The emptying port of a robot's dust bin is closed by a hinged flap, which needs a seal on its inner face. Heights are from the floor. The port is 40 mm wide, from 23 to 40 mm, with 3 mm corners, in a smooth wall that leans slightly. The flap's face is 46 mm wide and runs from 20.6 up to its hinge at 45 mm.

When the flap hangs shut, the gap to the wall is 1.2 mm at the bottom and 1.0 mm at the top of the port. While the robot cleans, up to 3,000 Pa of suction in the bin pulls the flap shut; at other times only a weak spring does. Fine dust passes at every emptying. Quantity: 100,000 a year.

Little force is available. Suction on the port's 675 mm² gives 2.0 N, so the seal has to be soft foam.

It is 1.5 mm thick in a gap of 1.0 to 1.2 mm. That asks for 0.3 to 0.5 mm of squeeze, enough to even out the leaning wall. The sheet is 46 mm wide and runs from 20.6 to 42.5 mm up, so it overlaps the port by at least 2 mm on every side. The overlap has about 330 mm², on which the suction presses with 6 kPa. The weak spring alone won't squeeze the foam fully, so the seal is tight only while the fan runs, which is when it matters.

I leave the sheet whole instead of cutting out a frame. A frame with sides of 2.4 to 3 mm would be awkward to place, and the whole sheet gives the adhesive more area. It ends 2.5 mm below the hinge, so it doesn't bind there. A steel-rule die cuts it, with corners of 1.5 mm.

The model, in CadQuery:

```python
"""Flap seal, drawn lying flat: y is the height from the floor, x = 0 the middle of the port, and z = 0 the face that is glued to the flap."""

import cadquery as cq

PORT_Z = (23, 40)
MOUTH_Z = (20, 43)


def rect(x0, x1, y0, y1, thickness, r):
    return (
        cq.Workplane("XY")
        .center((x0 + x1) / 2, (y0 + y1) / 2)
        .rect(abs(x1 - x0), abs(y1 - y0))
        .extrude(thickness)
        .edges("|Z")
        .fillet(r)
    )


thickness = 1.5

result = rect(-23, 23, MOUTH_Z[0] + 0.6, PORT_Z[1] + 2.5, thickness, 1.5)
```
